Under the 7.5 kg battery of a small indoor vehicle lies a cushion, the subject of this brief. The battery's base measures 165 × 150 mm with 8 mm corner radii. It stands in a steel tray whose floor is 169 × 154 mm inside the walls, with 2 mm bend radii at their feet. Two M10 stems stick up 3 mm above the tray floor, 72 mm to each side of the centre and 55 mm behind it, through 11 mm holes. The battery must never touch them. The tray walls rise 16 mm above the floor and must still hold the battery's foot. Floor joints shake the vehicle all day, at 5 to 35 °C. Twenty-five are needed a year.

The cushion has to keep a plastic case off two steel stems and off the tray floor. I cut it from 5 mm EPDM sheet, which stays elastic over the temperature range and grips the battery's base.

Thickness is the main choice. The stems stand 3 mm high, so 5 mm leaves 2 mm between them and the battery. The battery's weight is only 74 N over about 24,500 mm², or 0.003 N/mm², so the rubber hardly compresses. The tray walls still overlap the battery by 11 mm.

The outline copies the battery's base, 165 × 150 mm with 8 mm corners. It therefore ends just where the bends at the foot of the walls begin. The 0.5 mm of play round the stems can carry an edge that far onto a bend, which lifts it by less than 0.1 mm and does no harm. Two 11 mm holes go round the stems and also keep the mat from creeping. A flat outline at this volume suits laser cutting, with no die to pay for.

CAD program (OpenSCAD, mm):

```openscad
// Battery mat. Cushions the battery and lifts it clear of the castors' stems.

$fn = 96;

STEM_ROOM = 11;
CASTORS = [for (s = [1, -1]) [s * 72, -185]];
BATTERY = [165, 150];
BATTERY_Y = -130;
MAT_T = 5;

linear_extrude(MAT_T)
    difference() {
        offset(r = 8) offset(delta = -8) square(BATTERY, center = true);
        for (c = CASTORS)
            translate([c.x, c.y - BATTERY_Y]) circle(d = STEM_ROOM);
    }
```
